- Joins a motor shaft to a push-on plastic rotor; 12,000 rpm, 0.016 N·m.
- Datum: shaft axis; height 0 is 10 mm above the motor's face. All in mm.
- Shaft: 3.175 diameter, ending at height 6. The hub stays on it for good and must run true.
- Rotor bore: 45° seat from diameter 12.6 at 0.4 to 11.0 at 1.2, then a guide cone to 10.1 at 8.6.
- Rotor keys: two, opposite, 2.2 wide, 7.8 between their inner faces, pointed tips at 8.7, running up to 13.
- Rotor fingers: two beads at radius 4.45, height 11.6, upper flanks 40° from the axis. They should sit spread by 0.25 and pass over with 0.5 of bending.
- The rotor must go on at any angle, by hand, without jamming.
- At assembly the hub passes up through a 13.2 opening.
- Wiped with ethanol; 10,000 a year.

Running true decides the process: the hub is turned from free-cutting brass, with bore and seat cut in one chucking. The 3.15 mm bore gives 0.025 mm of interference, and the shaft bottoms in it 10 mm deep, which sets the height.

The flange is 12.4 mm across, so it passes the opening with 0.4 mm a side. Its 45 degree edge is the only seat, too steep to wedge. The cone above follows the rotor's 3.5 degrees with 0.1 mm of play a side, so it guides without gripping.

Above an 8.5 mm neck, the head swells to 9.9 mm. Its underside matches the beads' flanks, so the spread fingers pull the rotor down.

Six flutes, milled with a 3/32 inch cutter, leave 0.09 mm beside each key. They start at height 8, leaving 2 mm of solid metal over the bore. Funnels at the top meet in ridges, so a key always slides into one.

The model, in build123d:

```python
"""Hub."""

from math import radians, tan
from build123d import *

DOWN = (Align.CENTER, Align.CENTER, Align.MAX)
rotor_z = 65
flange_r, flange_t = 6.2, 0.5  # the rotor sits on the flange's 45 degree seat alone, which can't wedge
cone_r = 5.5
cone_angle = 3.5
cone_play = 0.1
bead_z, bead_r, preload, ramp_angle = 11.6, 4.45, 0.25, 40  # the beads press under the hub's head and draw the rotor down
flutes, flute_w, flute_r, flute_z, funnel_r = 6, 2.381, 3.7, 8, 2.3  # 3/32 inch cutter
hub_h, head_r, neck_r, hub_stem_d, hub_stem_l = 13.8, 4.95, 4.25, 8, 4
motor_z = 55
shaft_d = 3.175
shaft_l = 16
hub_bore, hub_floor = shaft_d - 0.025, motor_z + shaft_l - rotor_z  # 1/8 inch reamer, undersize; the shaft's end bottoms in it


def turned(*profile, arc=360, towards=0):
    """A profile of (radius, height) revolved about Z, over an arc that is centred on a bearing."""
    with BuildPart() as ring:
        with BuildSketch(Plane.XZ.rotated((0, 0, towards - arc / 2))):
            with BuildLine():
                Polyline(*profile, close=True)
            make_face()
        revolve(revolution_arc=arc)
    return ring.part


def hub_seat(r):
    """The (radius, height) of a point on the seat between hub and rotor."""
    return r, flange_t + flange_r - r


def cone_z(r):
    return hub_seat(cone_r)[1] + (cone_r - r) / tan(radians(cone_angle))


ramp = 1 / tan(radians(ramp_angle))
neck_z, head_z = (bead_z + (r - bead_r - preload) * ramp for r in (neck_r, head_r))
hub_profile = [(hub_stem_d / 2 - 0.3, -hub_stem_l), (hub_stem_d / 2, 0.3 - hub_stem_l), (hub_stem_d / 2, 0),
               (flange_r, 0), hub_seat(flange_r), hub_seat(cone_r - cone_play), (head_r, cone_z(head_r + cone_play)),
               (neck_r, neck_z - 0.5), (neck_r, neck_z), (head_r, head_z), (head_r, head_z + 0.3), (neck_r, hub_h)]

with BuildPart() as hub:
    add(turned(*hub_profile, (0, hub_h), (0, hub_floor), (hub_bore / 2, hub_floor), (hub_bore / 2, 0.4 - hub_stem_l), (hub_bore / 2 + 0.4, -hub_stem_l)))
    # flutes for the rotor's keys; their funnels meet in ridges, so the rotor goes on at any angle
    with BuildSketch(Plane.XY.offset(flute_z)):
        with PolarLocations(flute_r + 1, flutes):
            SlotCenterToCenter(2, flute_w)
    extrude(amount=hub_h, mode=Mode.SUBTRACT)
    with Locations((0, 0, hub_h)), PolarLocations(neck_r, flutes):
        Cone(0, funnel_r, funnel_r, align=DOWN, mode=Mode.SUBTRACT)

result = hub.part
```
